- Seals the plastic lid of a robot joint against dust and splashes, IP54.
- The housing is a round barrel, 116 mm outside, cut off by a plane that slopes 24°. Its wall at that rim is 2.5 to 3 mm thick.
- The lid has a rebate above the rim. Its outer wall follows a 116.2 mm barrel, and its roof is a land about 2.3 mm wide.
- With the lid screwed down, 2 mm remain between rim and roof. Allow 0.3 mm either way for a warped lid.
- Four M3 screws at 0.4 Nm hold the lid, inside the rim, so the seal must not bow it.
- The lid comes off for service and goes back on, with the seal staying in it.
- 9,000 a year.

A barrel cut at 24° has an oval rim: 116 mm one way and 116 / cos 24° = 127 mm the other. The gasket is therefore a flat oval ring, which a steel-rule die cuts from sheet without a mould.

The lid is plastic and has only four lightly tightened screws. Solid rubber squeezed this far would bow it between them, so the material is closed-cell foam. At 3 mm thick it is squeezed by a third in the 2 mm gap. With a lid warped by 0.3 mm the squeeze stays between 23 and 43%, so contact is kept all round.

The ring is 3.2 mm wide on the short axis and 3.5 mm on the long one. On the short axis that covers the rim's wall and the lid's narrower land. On the long axis the barrel leans 24° to the square-cut ring, so rim and roof lie 2 x tan 24° = 0.9 mm out of line. A ring stuck in midway leaves about 0.5 mm of the rim bare at its low end and of the land at its high end, but still touches both over about 2 mm or more. Its outline follows the barrel, so the rebate's wall places it.

The part in build123d (millimetres):

```python
"""Large gasket."""

from math import cos, radians, tan
from types import SimpleNamespace as Sizes
from build123d import *

SHOULDER_OFFSET = 135.85
WRIST_PITCH = 94.65
SLIP = 0.02
PITCH = {2: 0.4, 2.5: 0.45, 3: 0.5, 4: 0.7, 6: 1, 8: 1.25}
LIP_WALL = 1.5
KEYHOLE_PLATE = 7
LARGE = Sizes(
    name="Large", radius=58, port=63, port_height=SHOULDER_OFFSET - 63, wall=2.5,
    rim=35.5, crown=67, crown_tilt=5, crown_radius=900, lid_edge=8, lid_wall=2.2,
    post_circle=50, post_angles=(45, 135, 225, 315), lid_posts=(12, 6, 6, 12),
    screw=4, seam_circle=50.5, seam_screw=16, spanner=7, keyhole=8.4, boss=7, boss_neck=2, channel=11,
    gear_size=25, gear=110, gear_circle=51, gear_screws=12, gear_screw=30,
    ring=90, ring_pilot=67, ring_circle=38.5, ring_screws=16, ring_screw=20, flange_seal=(68, 1), brim_seal=(90, 1.5),
    race_from=18, brim_from=38.7, web_from=42, race=86.5, roller=4, cup=61.2, ball=6.5,
    cam_hub=38, seal=48, nose=33, press=0.04, shaft_bore=29, bearing=(35, 47, 7), bearing_name="6807", hub=54,
    web_to=46, stator=85, air_gap=53, stack=20, end_turns=5.5, slots=18, poles=16, rotor_seat=38,
    plate_screws=(15, 105, 195, 285), clip=1.5, groove=33, spacer=45, pin_circle=45.5, pin_angle=160, disc=48, lines=400,
    star_hub=42, star_root=16, star_fillet=20, tube_press=0.05,
    tube=(18, 22), tube_bearing=(20, 27, 4), tube_bearing_name="F6704", board=53, carrier=26, frame=30, meander=-40, span=65,
    waves=4, brake_force=700, brake_strip=0.5, bearing_force=80, pad=(44, 14), pad_at=(0, -33), lobe=(52, 42), notch=47,
    plugs=((37, 9), (37, -9), (45, 15), (39, -20)), motor_plug=(0, 35.5), brake_plug=(-43, -4), encoder_plug=(-36, -13),
    grams=dict(flexspline=140, outer=495, inner=390, ring=235, cam=115, stator=520, rotor=150, bearing=15),
    rated=108, peak=150, motor_rated=1.6, motor_peak=2.3, fuse=5, motor_wire="AWG16 PTFE",
)
SMALL = Sizes(
    name="Small", radius=38, port=42, port_height=WRIST_PITCH - 42, wall=2.2,
    rim=24, crown=57, crown_tilt=1, crown_radius=500, lid_edge=10, lid_wall=2,
    post_circle=29.5, post_angles=(60, 180, 300), lid_posts=(6, 6, 6),
    screw=3, seam_circle=32, seam_screw=12, spanner=5.5, keyhole=6.6, boss=6.5, boss_neck=6.5, channel=9,
    gear_size=14, gear=70, gear_circle=32, gear_screws=8, gear_screw=22,
    ring=54, ring_pilot=37, ring_circle=22, ring_screws=8, ring_screw=16, flange_seal=(38, 0.6), brim_seal=(54, 1.5),
    race_from=15, brim_from=29, web_from=31.5, race=51.5, roller=2.8, cup=34.8, ball=4,
    cam_hub=20, seal=26, nose=16, press=0.03, shaft_bore=14, bearing=(17, 26, 5), bearing_name="6803", hub=32,
    web_to=35, stator=50, air_gap=30, stack=10, end_turns=3.5, slots=12, poles=10, rotor_seat=19,
    plate_screws=(22.5, 112.5, 247.5, 337.5), clip=1, groove=16.2, spacer=24, pin_circle=22, pin_angle=150, disc=27, lines=204,
    star_hub=24, star_root=4, star_fillet=3, tube_press=0.04,
    tube=(9, 13), tube_bearing=(12, 18, 4), tube_bearing_name="F6701", board=33.5, carrier=15, frame=19, meander=0, span=100,
    waves=3, brake_force=160, brake_strip=0.3, bearing_force=30, pad=(24, 9), pad_at=(-3, -21), lobe=(36, 27), notch=28.5,
    plugs=((24.5, 5.5), (24, -3), (24, 14), (22.5, -11.5)), motor_plug=(0, 23.2), brake_plug=(-11, 25), encoder_plug=(-26, -11),
    grams=dict(flexspline=45, outer=165, inner=100, ring=70, cam=30, stator=95, rotor=30, bearing=4),
    rated=11, peak=28, motor_rated=0.18, motor_peak=0.45, fuse=3.5, motor_wire="AWG24 PTFE",
)
MOTOR_CONSTANT = 0.16
RIM_SLOPE = 24
GASKET = 3
GASKET_WIDTH = 3.2
SPIGOT = 1.5
SHOULDER = 1.5
BEARING_ROOM = 1.2
PLATE_SCREW = 12
SHEET = 1
STAR_ABOVE = 3
SPRING_ROOM = 2.3
SETTING_SHIM = 0.5
DISC_RIM = 2.5  # from the middle of the code track, which has 75 lines an inch, to the disc's edge
BOARD = 1.6
CARRIER = 3
FLEXURE = 0.6
BOARD_POST, CARRIER_POST, FLEXURE_POST = 15, 6, 8
BEARING_FLANGE = 0.8
for j in (LARGE, SMALL):
    j.recess = j.radius - LIP_WALL
    j.rim_plane = Plane(Pos(0, 0, j.port_height + j.rim) * Rot(0, -RIM_SLOPE, 0))
    j.rim_top = j.port_height + j.rim + j.radius * tan(radians(RIM_SLOPE))
    j.port_plane = Plane((j.port, 0, j.port_height), x_dir=(0, 0, 1), z_dir=(1, 0, 0))
    j.gear_angles = [(k + 0.5) * 360 / j.gear_screws for k in range(j.gear_screws)]
    j.ring_angles = [k * 360 / j.ring_screws for k in range(j.ring_screws)]
    j.gear_thread = j.race_from + j.gear_screw - j.web_from + 2 * PITCH[j.screw]
    j.seam_thread = j.seam_screw - KEYHOLE_PLATE - 0.5 + 2 * PITCH[j.screw]
    j.ring_seat = j.screw + 0.2
    j.amps = round(j.motor_peak / MOTOR_CONSTANT, 1)
    j.bearing_seat, j.tube_bearing_seat = j.bearing[1] + SLIP, j.tube_bearing[1] + SLIP
    j.stack_from = j.web_to + 1 + j.end_turns
    j.stack_to = j.stack_from + j.stack
    j.deck = j.stack_to + j.end_turns + 0.5 + SPIGOT
    j.deck_radius = j.radius - j.wall - 0.5
    j.plate_from = j.deck - SPIGOT
    j.plate_to = j.plate_from + j.bearing[2] + SHOULDER
    j.front_bearing, j.rear_bearing = j.web_to - j.bearing[2], j.plate_from - BEARING_ROOM
    j.plate_thread = PLATE_SCREW - (j.plate_to - j.deck) + 2 * PITCH[3]
    j.nose_to = j.race_from + 4
    j.star = j.plate_to + STAR_ABOVE
    j.clips = (j.star - SHEET - j.clip, j.star + 2 * SHEET + SPRING_ROOM + SETTING_SHIM)
    j.track = j.disc / 2 - DISC_RIM
    j.board_from = j.plate_to + BOARD_POST
    j.carrier_from = j.board_from + BOARD + CARRIER_POST
    j.carrier_to = j.carrier_from + CARRIER
    j.steady = j.carrier_to + BEARING_FLANGE - j.tube_bearing[2]
    j.flexure_from = j.carrier_to + FLEXURE_POST
    j.tube_to = j.flexure_from + FLEXURE
j = LARGE

with BuildPart() as part:
    with BuildSketch():
        for r, mode in ((j.radius, Mode.ADD), (j.radius - GASKET_WIDTH, Mode.SUBTRACT)):
            Ellipse(r / cos(radians(RIM_SLOPE)), r, mode=mode)
    extrude(amount=GASKET)

result = part.part
```
